Two of these turn side by side on a fixed 4 mm steel axle, between arm walls 22.9 mm apart. Each carries a rubber tyre, 12 mm across and 5.5 mm wide, next to its wall; a piano lid rolls on the tyres with 20 N, or 100 N if someone leans on it. The tyre has a 7.6 mm bore with a groove in its middle, 8.6 mm across and 1.6 mm wide, and must not creep off.

When the arm folds fully, a 12 mm cylinder lies crosswise under the middle of the axle, and the hubs should come to rest on it with the two axes about 9 mm apart. No grease, indoor use, 60,000 a year.

Acetal runs dry on a steel axle, and 60,000 a year pays for an injection mould.

- **Length:** 11.15 mm each, so the pair has 0.6 mm of play between the walls.
- **Slim end:** 9 mm between axes less the cylinder's 6 mm radius leaves 3 mm, hence a 6 mm hub toward the middle. The tyres then hang on either side of the cylinder.
- **Drum:** 8 mm across and 5.8 mm long, so the 7.6 mm tyre is stretched on by 0.4 mm. A 9 mm rib, 1.6 mm wide, fills the tyre's groove and keeps it from creeping off.
- **Moulding:** the mould parts at the rib and is gated there, so the tyre hides both marks. The bore tapers from 4.5 to 4.25 mm and the slim end by 0.15 mm, so that core and cavity release. A 0.3 mm fillet eases the step from drum to hub.

The part in CadQuery (millimetres):

```python
"""Roller hub. The drum's end, which faces the arm's wall, lies at z = 0."""

import cadquery as cq

SHEET = 1.5
BASE_W = 29.5
ARM_PLAY = 0.3  # a side
ARM_W = BASE_W - 2 * (SHEET + ARM_PLAY)
ROLLER_PLAY = 0.3
HUB_L = ARM_W / 2 - SHEET - ROLLER_PLAY
HUB_D = 6
HUB_BORE, HUB_MOUTH = 4.25, 4.5  # with draft
DRUM_D, DRUM_L = 8, 5.8
TYRE_W = 5.5
RIB_D, RIB_W, RIB_AT = 9, 1.6, DRUM_L - TYRE_W / 2  # keeps the tyre on its drum
TAPER = 0.15  # draft, on the diameter
EDGE = 0.3

hub = (
    cq.Workplane("XZ")
    .polyline([
        (0, 0),
        (DRUM_D / 2, 0),
        (DRUM_D / 2, RIB_AT - RIB_W / 2),
        (RIB_D / 2, RIB_AT - RIB_W / 2),
        (RIB_D / 2, RIB_AT + RIB_W / 2),
        (DRUM_D / 2, RIB_AT + RIB_W / 2),
        (DRUM_D / 2, DRUM_L),
        (HUB_D / 2, DRUM_L),
        ((HUB_D - TAPER) / 2, HUB_L),
        (0, HUB_L),
    ])
    .close()
    .revolve(360, (0, 0, 0), (0, 1, 0))
)
# the foot of the hub, on the drum
hub = hub.edges(cq.selectors.RadiusNthSelector(1)).fillet(EDGE)
hub = hub.edges(">Z").chamfer(EDGE)
hub = hub.cut(cq.Workplane(obj=cq.Solid.makeCone(HUB_MOUTH / 2, HUB_BORE / 2, HUB_L)))

result = hub
```
